- Where it works: under the air duct of a robot vacuum's fan. The duct has no floor of its own; the chassis deck closes it.
- Duct's foot, in mm from the body's centre, y aft: corners (±47, 57), (±47, 72), (±38, 99), (±28, 107), joined with a disc of 64 at (0, 96). Its walls are 2 thick.
- The duct is screwed down to stand 1.4 above the deck.
- Two screw bosses, 6.4 across, rise from the deck at (±45.5, 85).
- Vacuum inside up to 10 kPa; the air is already filtered.
- Assembly: laid on the deck by hand, before the duct comes down on it.
- 50,000 a year.

The joint only has to follow a 2 mm wall round a bent outline. A ring that narrow would be limp and hard to lay straight, and a small error would leave the wall beside it. So the seal is a full mat of the duct's outline. It lies flat by itself, it needs one cutting line, and its inner part simply covers the deck inside the duct.

Foam 2 mm thick goes into the 1.4 mm gap, a squeeze of 30 %. That seals against an uneven deck while the duct's screws still set its height. It is cut on a steel-rule die and glued to the deck, so the vacuum can't lift it toward the fan.

The outline runs about 0.5 mm into each of the two screw bosses. The foam gives way there; I accept that rather than cut two small notches.

The part in build123d (millimetres):

```python
"""Duct seal. A foam mat between the fan duct and the deck."""

import math
from build123d import *

DRAFT = 0.6
DUCT_SEAL_T = 2
BLOWER_Y = 96
BLOWER_D = 56
DUCT_Y = 57
DUCT_X = 47


def circles(d, *centres):
    with BuildSketch() as s:
        with Locations(*(centres or [(0, 0)])):
            Circle(d / 2)
    return s.sketch


def outline(*corners):
    """A polygon; a third number at a corner rounds it."""
    points = [c[:2] for c in corners]
    if sum(a[0] * b[1] - a[1] * b[0] for a, b in zip(points, points[1:] + points[:1])) < 0:
        points.reverse()
    with BuildSketch() as s:
        Polygon(*points, align=None)
        for x, y, r in (c for c in corners if len(c) == 3):
            fillet(s.vertices().sort_by_distance((x, y, 0))[0], r)
    return s.sketch


def boss(sketch, z0, z1, taper=DRAFT, mode=Mode.ADD, on=Plane.XY, r=0):
    """Extrudes a sketch from z0 to z1; it narrows on the way by the draft. r rounds the edges at z1."""
    way = math.copysign(1, z1 - z0)
    solids = []
    for face in sketch.faces():
        with BuildPart() as feature:
            extrude(Pos(0, 0, z0) * face, abs(z1 - z0), dir=(0, 0, way))
            if taper:
                draft([f for f in feature.faces() if abs(f.normal_at().Z) < 0.5], Plane((0, 0, z0), z_dir=(0, 0, way)), taper)
            if r:
                fillet(feature.faces().sort_by(Axis.Z)[-1 if way > 0 else 0].edges(), r)
        solids.append(on.location * feature.part.solid())
    return add(solids, mode=mode)


def plate(sketch, z0, z1, mode=Mode.ADD, on=Plane.XY):
    return boss(sketch, z0, z1, 0, mode, on)


DUCT_RIM_R = BLOWER_D / 2 + 4


def fan_duct_plan(inset=0):
    x, r = DUCT_X - inset, DUCT_RIM_R - inset
    return outline((-x, DUCT_Y + inset), (x, DUCT_Y + inset), (x, 72 - inset * 0.3), (r + 6, BLOWER_Y + 3 - inset / 2), (r - 4, BLOWER_Y + 11), (4 - r, BLOWER_Y + 11), (-r - 6, BLOWER_Y + 3 - inset / 2), (-x, 72 - inset * 0.3)) + circles(2 * r, (0, BLOWER_Y))


with BuildPart() as p:
    plate(fan_duct_plan(), 0, DUCT_SEAL_T)

result = p.part
```
